Closing the back of a servo motor, this plate holds a floating rear bearing (230 N radial, 60 N from its spring) and carries the encoder and a cap sealed to IP65. Measured back from the housing's end face, it covers the housing's 80 mm square section, centres in a 75 H6 bore and takes four M4×12 screws at (−21.5, 35) and quarter turns; the 35 by 11 mm bearing lies from −6.2 to 4.8 with a 1.7 mm wave washer behind it, a 12 mm shaft passes through, coil links reach 1.3, the cap seats at 9 with a 66.06 bore, a 66 × 1.5 O-ring and M3 screws at (22, 33.6) and quarter turns, and the encoder's bracket sits at 12 on M3 screws at (±26, 0). A 7 mm square socket, with a catch 2 mm wide and 0.8 mm high on its +x side, snaps into a 3.5 mm wall at (−4, 25.5), an earth lug needs an M3 thread at radius 26 and 30°, and 10 mm washers must pass on the diagonals at radius 45; yearly need 10,000.

So many seats, pockets and pads on one plate suit a die casting in A380, with the fits turned and the screw holes drilled and tapped.

- **Bearing:** the seat is 35.01 mm, so the outer ring can slide. Its hub reaches 6.5 mm into the motor and surrounds the whole bearing.
- **Winding room:** a cored ring 5.5 deep clears the links and leaves the 3.5 mm wall that the socket snaps into. The socket's hole has a notch, so it goes in one way only.
- **Sealing:** a 66 mm ring, 3 high, centres the cap and carries the O-ring. The cap's M3 threads are blind, with about 1.5 mm left below them, so water cannot pass. The M4 heads sink 1 mm below the cap's seat. The plate's flat face is set on the housing in liquid sealant, which closes that joint.
- **Encoder and earth:** two pads rise to 12 for the bracket. A 2 mm boss lengthens the earth thread to 5.5.

The corners are notched and hollowed for the washers.

The part in FreeCAD (millimetres):

```python
"""Rear plate."""

import math

import FreeCAD as App
import Part
from FreeCAD import Vector

FRAME = 80
DRAFT, CORE_DRAFT = 1.5, 4  # degrees, outside and in pockets
LEAD_IN, CAST_R = 0.5, 0.8
NOTCH, NOTCH_FLOOR, NOTCH_SAG = 26.2, 31.2, 0.75  # the floor is hollow, and clears an ISO 7089 M5 washer
STATOR_SEAT_D = 75
SPIGOT_H, SPIGOT_WALL, SPIGOT_PLAY = 3, 2.5, 0.02
TIE_AT = (-21.5, 35)  # one of four screws a quarter turn apart
TIE_SINK_D = 7.4
TIE_SEAT = 4
M3 = (3, 0.5, 2.5, 3.4)
M4 = (4, 0.7, 3.3, 4.5)
REAR_BEARING = (15, 35, 11, 21.4)
BEARING_FLOAT = 0.01
PLATE_T, PLATE_SEAT = 8, 9
PLATE_FLOOR, PLATE_HUB_D, PLATE_HUB_END = 5.5, 42, -6.5
WAVE_SEAT, PLATE_BORE_D = 6.5, 16
CAP_TAP_DEPTH = 6  # blind, so that no water gets behind the plate
PLATE_CORING, PLATE_CORING_AT = (4, 5.5), (17.2, 35.2)  # across and deep, under the cap's foot
RING_D, RING_ID, RING_H = 66, 62, 3
BRACKET_R, BRACKET_PAD_D = 26, 8
SOCKET_AT, SOCKET_PLAY = (-4, 25.5), 0.1  # the power socket stands in a cored hole
EARTH_R, EARTH_ANGLE, EARTH_BOSS_D, EARTH_BOSS_H = 26, 30, 6.5, 2
FOOT = 77
FOOT_NOTCH = 25.5
FOOT_FLOOR = 30.5
CAP_SCREW_AT = (22, 33.6)
SOCKET_W = 7
SOCKET_R = 0.6
SOCKET_CATCH = (2, 0.8, 3)


def tan(degrees):
    return math.tan(math.radians(degrees))


def polar(r, degrees):
    return r * math.cos(math.radians(degrees)), r * math.sin(math.radians(degrees))


def quarters(*points):
    """The points, and their copies after each quarter turn."""
    out = []
    for _ in range(4):
        out += points
        points = [(-y, x) for x, y in points]
    return out


def revolved(*points):
    """A closed outline of (radius, height) points, revolved around Z."""
    corners = [Vector(x, 0, z) for x, z in points]
    face = Part.Face(Part.makePolygon(corners + corners[:1]))
    return face.revolve(Vector(0, 0, 0), Vector(0, 0, 1), 360)


# A smooth outline is a counterclockwise list of arcs (x, y, radius, start, end), joined by lines.
# The angles are those of the outward normal, and a hollow arc has a negative radius.

def repeated(arcs, count):
    """The arcs, and their copies at equal turns around the origin."""
    out = []
    for k in range(count):
        turn = 360 / count * k
        c, s = polar(1, turn)
        out += [(x * c - y * s, x * s + y * c, r, start + turn, end + turn) for x, y, r, start, end in arcs]
    return out


def outline_edges(outline, z, inset=0):
    """The arcs and lines of a smooth outline at height z, moved inward by the inset."""
    arcs = []
    for x, y, r, start, end in outline:
        arcs.append([Vector(x, y, z) + Vector(*polar(r - inset, angle), 0) for angle in (start, (start + end) / 2, end)])
    edges = []
    for arc, following in zip(arcs, arcs[1:] + arcs[:1]):
        edges.append(Part.Arc(*arc).toShape())
        if (following[0] - arc[2]).Length > 1e-6:
            edges.append(Part.makeLine(arc[2], following[0]))
    return edges


def walled(outline, *section):
    """A solid with the same wall section all around: lines through two (inset, height) points, arcs through three."""
    rows = [[outline_edges(outline, z, inset) for inset, z in points] for points in section]
    faces = [Part.Face(Part.Wire(rows[0][0])), Part.Face(Part.Wire(rows[-1][-1]))]
    for row in rows:
        for edges in zip(*row):
            points = [edge.valueAt(edge.FirstParameter) for edge in edges]
            side = Part.Arc(*points).toShape() if len(points) == 3 else Part.makeLine(*points)
            edge = edges[0]
            if isinstance(edge.Curve, Part.Circle):
                angle = math.degrees(edge.LastParameter - edge.FirstParameter)
                faces.append(side.revolve(edge.Curve.Center, edge.Curve.Axis, angle))
            else:
                faces.append(side.extrude(edge.valueAt(edge.LastParameter) - points[0]))
    return Part.Solid(Part.Shell(faces))


def drafted(outline, z, height, draft):
    """A solid from the outline at z, up or down, that narrows with a positive draft."""
    return walled(outline, [(0, z), (abs(height) * tan(draft), z + height)])


def notched(across, notch, floor, radius):
    """The square with notched corners that housing, rear plate and cap share."""
    side, inner = across / 2 - radius, notch - radius
    # the concave floor's radius, and its centre at (middle, middle)
    hollow = ((floor - notch) ** 2 / 2 + NOTCH_SAG ** 2) / (2 * NOTCH_SAG)
    middle = (notch + floor) / 2 + (hollow - NOTCH_SAG) / math.sqrt(2)
    # the fillet between the notch's side and its floor
    y = notch + radius
    x = middle - math.sqrt((hollow - radius) ** 2 - (middle - y) ** 2)
    lean = math.degrees(math.atan2(middle - y, middle - x))
    return repeated([
        (side, inner, radius, 0, 90),
        (x, y, -radius, 90, lean),
        (middle, middle, -hollow, lean, 90 - lean),
        (y, x, -radius, 90 - lean, 0),
        (inner, side, radius, 0, 90),
    ], 4)


def cored(outline, z, depth, draft):
    """A drafted pocket, from its floor at z up, whose floor has a rounded edge."""
    setback = CAST_R * tan((90 + draft) / 2)
    rise, inset = polar(setback, draft)
    part = 1 - CAST_R / math.hypot(setback, CAST_R)
    wall_end, middle, floor_end = (inset, z + rise), (setback * part, z + CAST_R * part), (setback, z)
    return walled(outline, [(depth * tan(draft), z + depth), wall_end], [wall_end, middle, floor_end])


def tapped(size, depth):
    """A blind tapped hole from z = 0 down, with the drill's deeper end."""
    d, pitch, drill, _ = size
    end = depth + 2 * pitch
    return revolved((0, 0), (d / 2, 0), (d / 2, -depth), (drill / 2, -depth), (drill / 2, -end), (0, -end - drill / 2 * tan(20)))


def rear_recess():
    """The cored ring between bearing hub and spigot, which makes room for the coil links."""
    hub, wall, low, lean = PLATE_HUB_D / 2, STATOR_SEAT_D / 2 - SPIGOT_WALL, PLATE_HUB_END - 1, tan(CORE_DRAFT)
    deep = PLATE_FLOOR - 1 - low
    return revolved((hub + 1, PLATE_FLOOR), (wall - 1.5, PLATE_FLOOR), (wall - 0.5, PLATE_FLOOR - 1), (wall - 0.5 + deep * lean, low),
                    (hub - deep * tan(2), low), (hub, PLATE_FLOOR - 1))


def encoder_well():
    """The floor inside the cap's locating ring, less two pads for the encoder bracket."""
    well, pad, radius = RING_ID / 2 - 0.2, BRACKET_PAD_D / 2, 1.5
    y = pad + radius
    x = math.sqrt((well - radius) ** 2 - y ** 2)
    lean = math.degrees(math.atan2(y, x))
    return repeated([
        (0, 0, well, lean, 180 - lean),
        (-x, y, radius, 180 - lean, 270),
        (-BRACKET_R, 0, -pad, 270, 90),
        (-x, -y, radius, 90, 180 + lean),
    ], 2)


def plate_outline():
    return notched(FRAME, NOTCH, NOTCH_FLOOR, 1)


def foot_outline():
    return notched(FOOT, FOOT_NOTCH, FOOT_FLOOR, 1.5)


def plate_threads():
    """M3 through holes for the encoder bracket and the earth lug, inside the cap's seal."""
    return [(BRACKET_R, 0), (-BRACKET_R, 0), polar(EARTH_R, EARTH_ANGLE)]


def plate_coring():
    """Four pockets that thin the corners, outside the O-ring."""
    across, deep = PLATE_CORING
    return [Part.makeCone(across / 2 - deep * tan(CORE_DRAFT), across / 2, deep, Vector(x, y, PLATE_SEAT - deep))
            for x, y in quarters(PLATE_CORING_AT)]


def socket_hole():
    """The power socket's hole widens toward the winding, and a notch for the catch lets the socket in one way only."""
    across, (wide, high, _) = SOCKET_W + 2 * SOCKET_PLAY, SOCKET_CATCH
    x, y = SOCKET_AT
    r, half = SOCKET_R, across / 2
    inner = half - r
    outline = [
        (x + inner, y - inner, r, -90, 0),
        (x + half + r, y - wide / 2 - 2 * r, -r, 0, -90),
        (x + half + high, y - wide / 2, r, -90, 0),
        (x + half + high, y + wide / 2, r, 0, 90),
        (x + half + r, y + wide / 2 + 2 * r, -r, 90, 0),
        (x + inner, y + inner, r, 0, 90),
        (x - inner, y + inner, r, 90, 180),
        (x - inner, y - inner, r, 180, 270),
    ]
    return drafted(outline, PLATE_SEAT, PLATE_FLOOR - 1 - PLATE_SEAT, -CORE_DRAFT)


def rear_plate_body():
    """Plate, raised seat, spigot, hub and the cap's ring, with the hollows that the die forms."""
    spigot, hub, ring, top = (STATOR_SEAT_D - SPIGOT_PLAY) / 2, PLATE_HUB_D / 2 + 1, RING_D / 2, PLATE_SEAT + RING_H
    plate = drafted(plate_outline(), 0, PLATE_T, DRAFT)
    foot = drafted(foot_outline(), PLATE_SEAT, PLATE_T - PLATE_SEAT, -CORE_DRAFT)
    core = revolved((0, PLATE_HUB_END), (hub, PLATE_HUB_END), (hub, -SPIGOT_H), (spigot - LEAD_IN, -SPIGOT_H), (spigot, LEAD_IN - SPIGOT_H), (spigot, 0),
                    (ring, 0), (ring, top - LEAD_IN), (ring - LEAD_IN, top), (0, top))
    plate = plate.fuse(foot).fuse(core).removeSplitter()
    plate = plate.cut(rear_recess())
    plate = plate.cut(cored(encoder_well(), PLATE_SEAT, RING_H + 1, -CORE_DRAFT))
    for pocket in plate_coring():
        plate = plate.cut(pocket)
    plate = plate.cut(socket_hole())
    boss = Part.makeCone(EARTH_BOSS_D / 2, EARTH_BOSS_D / 2 - EARTH_BOSS_H * tan(CORE_DRAFT), EARTH_BOSS_H,
                         Vector(*polar(EARTH_R, EARTH_ANGLE), PLATE_SEAT))
    return plate.fuse(boss).removeSplitter()


seat, bore = (REAR_BEARING[1] + BEARING_FLOAT) / 2, PLATE_BORE_D / 2
plate = rear_plate_body()
plate = plate.cut(revolved((0, PLATE_HUB_END), (seat + LEAD_IN, PLATE_HUB_END), (seat, PLATE_HUB_END + LEAD_IN), (seat, WAVE_SEAT), (bore, WAVE_SEAT),
                           (bore, PLATE_SEAT), (0, PLATE_SEAT)))
for x, y in quarters(TIE_AT):
    plate = plate.cut(Part.makeCylinder(TIE_SINK_D / 2, PLATE_SEAT - TIE_SEAT, Vector(x, y, TIE_SEAT)))
    plate = plate.cut(Part.makeCylinder(M4[3] / 2, PLATE_SEAT - PLATE_HUB_END, Vector(x, y, PLATE_HUB_END)))
for x, y in quarters(CAP_SCREW_AT):
    plate = plate.cut(tapped(M3, CAP_TAP_DEPTH).translated(Vector(x, y, PLATE_SEAT)))
for x, y in plate_threads():
    plate = plate.cut(Part.makeCylinder(M3[0] / 2, PLATE_SEAT + RING_H + 1 - PLATE_HUB_END, Vector(x, y, PLATE_HUB_END)))

result = plate.removeSplitter()
Part.show(result)
```
